The last gear of a tiny servo and its output shaft, 200,000 a year. Datum: underside at z 0, on the axis.

- Driven from -x by 7 nylon teeth, module 0.3, 25°, shift +0.25, axis 3.9 mm away, up to z 2.55; tooth force 10 N. The wheel that carries these teeth reaches in under the gear, 0.25 mm below z 0.
- Runs in a 3.17 mm journal at z 2.75 to 3.55, under a flat ceiling.
- Turns a potentiometer's 0.7 mm shaft, without play. The shaft has a 0.15 mm deep flat, on the +x side in neutral, from z 0.65 to its end at z 2.15, and must take no thrust.
- A push of 30 N goes into a 2 x 0.1 mm washer, which lies on a hub at z 0.
- Stops 75° each way against a fixed rib on the +x side, 20.5° wide, from 2.0 mm radius outward, z 0.75 to 2.75.
- Horns: 20 shallow teeth for a 3.1 mm shaft, 1.2 mm self-tapping screw. The shaft ends at z 5.75.

Since the output swings only 75° each way, a sector of ten teeth will do, and the gap in it leaves room for the stop rib. The two end teeth are filled out into lugs that meet the rib. The pitch is that of a 19-tooth wheel, and the face is 2.55 mm.

Acetal runs well against the nylon pinion and in the journal. The walls round the socket and the pilot hole are about 1 mm or more, so it fills.

The socket grips the potentiometer's flat with 0.02 mm of press there and at two ribs. That takes out the play, yet the shaft can slide. The socket goes 0.3 mm beyond the shaft's end, so a push lands on the washer in its recess and not on the potentiometer.

A 3.7 mm shoulder stops 0.1 mm short of the ceiling. Above the journal come 2.2 mm of spline, 3.08 mm over its 20 teeth, and a 0.9 mm pilot hole. It ends 0.7 mm above the socket.

The model, in FreeCAD:

```python
"""Output gear."""

import math
import FreeCAD as App
import Part
from FreeCAD import Vector

WIDTH = 8
TURRET_TOP = 16.7
WALL = 0.6
POCKET_PLAY, PILOT_PLAY = 0.1, 0.02  # on the diameter
LEAD_IN = 0.15
MODULE, WHEEL, SHIFT, BACKLASH = 0.3, 19, 0.25, 0.02
PRESSURE_ANGLE = 25  # for strong roots on pinions of few teeth
ADDENDUM, TIP_GAP = 0.95, 0.04  # in modules, and in mm between tip and root
FACE_A, FACE_B, FACE_C, FACE_OUT = 0.6, 0.6, 1.45, 2.55
WHEEL_GAP, END_PLAY = 0.25, 0.1  # between wheels that overlap, and along each stack of gears
GEAR_BOSS_H = 0.15
DIMPLE_D, DIMPLE_DEPTH = 0.8, 0.2  # each wheel's gate is sunk in its underside
SECTOR_GATE_R = 1.6
DECK = 9.8  # the floor under the gears; like TURRET_TOP, POT_TOP and SHAFT_TOP a height in the servo, where this gear's z 0 is at OUTPUT_Z
CEILING = TURRET_TOP - WALL
GEAR_A_Z = DECK + GEAR_BOSS_H
GEAR_B_Z = GEAR_A_Z + FACE_A + WHEEL_GAP
GEAR_C_Z = GEAR_B_Z + FACE_B + WHEEL_GAP
OUTPUT_Z = GEAR_C_Z + FACE_C + WHEEL_GAP
SHAFT_D, SHAFT_TOP, SHAFT_CHAMFER = 3.1, 19.1, 0.25
SPLINE_TEETH, SPLINE_D, SPLINE_DEPTH, SPLINE_L = 20, 3.08, 0.1, 2.2
HORN_HOLE_D, HORN_HOLE_DEPTH, HORN_HOLE_BREAK = 0.9, 2.6, 0.05  # pilot for a 1.2 self-tapping horn screw
THRUST_D = 3.7
SECTOR_TEETH = 10
SECTOR_ANGLE = SECTOR_TEETH * 360 / WHEEL
WASHER_D = 2.0
WASHER_T = 0.1
POT_TOP, KEY_L, SOCKET_ROOM = 15.5, 1.5, 0.3  # the socket stays clear of the potentiometer shaft's end and shoulder
KEY_PRESS = 0.02  # on the shaft's flat and at each of two ribs: no play in turning, yet it slides under a push
POT_SHAFT_D = 0.7
POT_FLAT = 0.15


def polar(r, degrees, z=0.0):
    return Vector(r * math.cos(math.radians(degrees)), r * math.sin(math.radians(degrees)), z)


def sector(inner, outer, middle, angle):
    """Part of a ring about the z axis."""
    a, b = middle - angle / 2, middle + angle / 2
    return Part.Face(Part.Wire([
        Part.Arc(polar(outer, a), polar(outer, middle), polar(outer, b)).toShape(),
        Part.LineSegment(polar(outer, b), polar(inner, b)).toShape(),
        Part.Arc(polar(inner, b), polar(inner, middle), polar(inner, a)).toShape(),
        Part.LineSegment(polar(inner, a), polar(outer, a)).toShape(),
    ]))


def bore(d, mouth, end, lead_in=LEAD_IN):
    """A bore from z = mouth to z = end with a lead-in at its mouth."""
    way = math.copysign(lead_in, end - mouth)
    direction = Vector(0, 0, math.copysign(1, way))
    cone = Part.makeCone(d / 2 + lead_in, d / 2, lead_in, Vector(0, 0, mouth), direction)
    hole = Part.makeCylinder(d / 2, abs(end - mouth) - lead_in, Vector(0, 0, mouth + way), direction)
    return cone.fuse(hole)


def tip_radius(count, shift):
    return MODULE * (count / 2 + shift + ADDENDUM)


def root_radius(count, shift):
    return MODULE * (count / 2 + shift - ADDENDUM) - TIP_GAP


def spline(points):
    curve = Part.BSplineCurve()
    curve.interpolate(points)
    return curve.toShape()


def teeth(count, shift, thinning, first):
    """An involute gear's section with full-round roots; its first tooth points at that angle."""
    alpha, step = math.radians(PRESSURE_ANGLE), 360 / count
    base_r, tip_r, root_r = MODULE * count / 2 * math.cos(alpha), tip_radius(count, shift), root_radius(count, shift)
    half_at_base = (math.pi / 2 + 2 * shift * math.tan(alpha) - thinning / MODULE) / count + math.tan(alpha) - alpha

    def roll_at(r):
        return math.sqrt(max((r / base_r) ** 2 - 1, 0))

    def half_tooth(roll):
        return half_at_base - roll + math.atan(roll)

    # The root's round touches both flanks; they start from it, or from the base circle
    round_r = 0
    for _ in range(30):
        round_r = base_r * (math.pi / count - half_tooth(roll_at(root_r + round_r)))
    start = max(roll_at(root_r + round_r) - round_r / base_r, 0)
    rolls = [start + (roll_at(tip_r) - start) * math.sqrt(k / 5) for k in range(6)]
    flank = [(base_r * math.hypot(1, roll), math.degrees(half_tooth(roll))) for roll in rolls]
    (foot_r, foot), tip = flank[0], flank[-1][1]
    edges = []
    for a in (first + k * step for k in range(count)):
        edges += [
            spline([polar(r, a - half) for r, half in flank]),
            Part.LineSegment(polar(tip_r, a - tip), polar(tip_r, a + tip)).toShape(),
            spline([polar(r, a + half) for r, half in reversed(flank)]),
            Part.Arc(polar(foot_r, a + foot), polar(root_r, a + step / 2), polar(foot_r, a + step - foot)).toShape(),
        ]
    return Part.Face(Part.Wire(edges))


def wheel_teeth(toward):
    """A gap points toward the pinion."""
    return teeth(WHEEL, -SHIFT, BACKLASH, toward + 180 / WHEEL)


def gate_dimple(r):
    """In a wheel's underside; the gate breaks off inside it, clear of the next wheel"""
    return Part.makeCone(DIMPLE_D / 2, (DIMPLE_D - DIMPLE_DEPTH) / 2, DIMPLE_DEPTH, Vector(-r, 0, 0))


def serration(z):
    """The horn spline's section: shallow rounded teeth."""
    crest, step = SPLINE_D / 2, 360 / SPLINE_TEETH
    mean, root = crest - SPLINE_DEPTH / 2, crest - SPLINE_DEPTH
    edges = []
    for a in (k * step for k in range(SPLINE_TEETH)):
        edges += [
            Part.Arc(polar(mean, a - step / 4, z), polar(crest, a, z), polar(mean, a + step / 4, z)).toShape(),
            Part.Arc(polar(mean, a + step / 4, z), polar(root, a + step / 2, z), polar(mean, a + 3 * step / 4, z)).toShape(),
        ]
    return Part.Face(Part.Wire(edges))


def output_gear_hollows():
    """The washer's recess and the socket for the potentiometer shaft, round below; above, two ribs press the shaft's flat onto the socket's"""
    key_z = POT_TOP - KEY_L + SOCKET_ROOM - OUTPUT_Z
    washer = Part.makeCylinder((WASHER_D + POCKET_PLAY) / 2, WASHER_T)
    socket = bore(POT_SHAFT_D + PILOT_PLAY, WASHER_T, key_z + KEY_L, lead_in=LEAD_IN / 2)
    # The key's triangle: the flat at +x and a rib on each of the other sides
    flat_x = POT_SHAFT_D / 2 - POT_FLAT - KEY_PRESS
    corner_x = -2 * (POT_SHAFT_D / 2 - KEY_PRESS)
    half = (flat_x - corner_x) * math.tan(math.radians(30))
    corners = [Vector(corner_x, 0, key_z), Vector(flat_x, -half, key_z), Vector(flat_x, half, key_z)]
    key = Part.Face(Part.makePolygon(corners + corners[:1])).extrude(Vector(0, 0, KEY_L))
    ribs = Part.makeBox(2 * POT_SHAFT_D, 2 * POT_SHAFT_D, KEY_L, Vector(-POT_SHAFT_D, -POT_SHAFT_D, key_z)).cut(key)
    return washer.fuse(socket.cut(ribs))


def top_edges(shape, z):
    return [e for e in shape.Edges if abs(e.CenterOfMass.z - z) < 1e-5]


top, thrust_z = SHAFT_TOP - OUTPUT_Z, CEILING - END_PLAY - OUTPUT_Z
tip_r, half_step = tip_radius(WHEEL, -SHIFT), 180 / WHEEL

# Shaft with its chamfered end
shaft = Part.makeCylinder(SHAFT_D / 2, top)
shaft = shaft.makeChamfer(SHAFT_CHAMFER, top_edges(shaft, top))
shaft = shaft.makeFillet(SHAFT_CHAMFER, top_edges(shaft, top))
shaft = shaft.common(serration(top - SPLINE_L).extrude(Vector(0, 0, SPLINE_L)))

# Journal and thrust shoulder
journal = Part.makeCylinder(SHAFT_D / 2, top - SPLINE_L)
thrust = Part.makeCylinder(THRUST_D / 2, thrust_z)

# Toothed sector; its two end teeth are filled out into stop lugs
face_out = Vector(0, 0, FACE_OUT)
toothed = wheel_teeth(180).extrude(face_out).common(
    sector(SHAFT_D / 2, WIDTH, 180, SECTOR_ANGLE - 2 * half_step).extrude(face_out))
lugs = [
    sector(SHAFT_D / 2, tip_r - TIP_GAP, 180 + side * (SECTOR_ANGLE - half_step) / 2, half_step).extrude(face_out)
    for side in (1, -1)
]
gear = thrust.multiFuse([journal, shaft, toothed] + lugs).removeSplitter()

# Pilot hole of the horn screw
gear = gear.cut(bore(HORN_HOLE_D, top, top - HORN_HOLE_DEPTH, lead_in=HORN_HOLE_BREAK))
gear = gear.cut(output_gear_hollows())
gear = gear.cut(gate_dimple(SECTOR_GATE_R))

result = gear
Part.show(result)
```
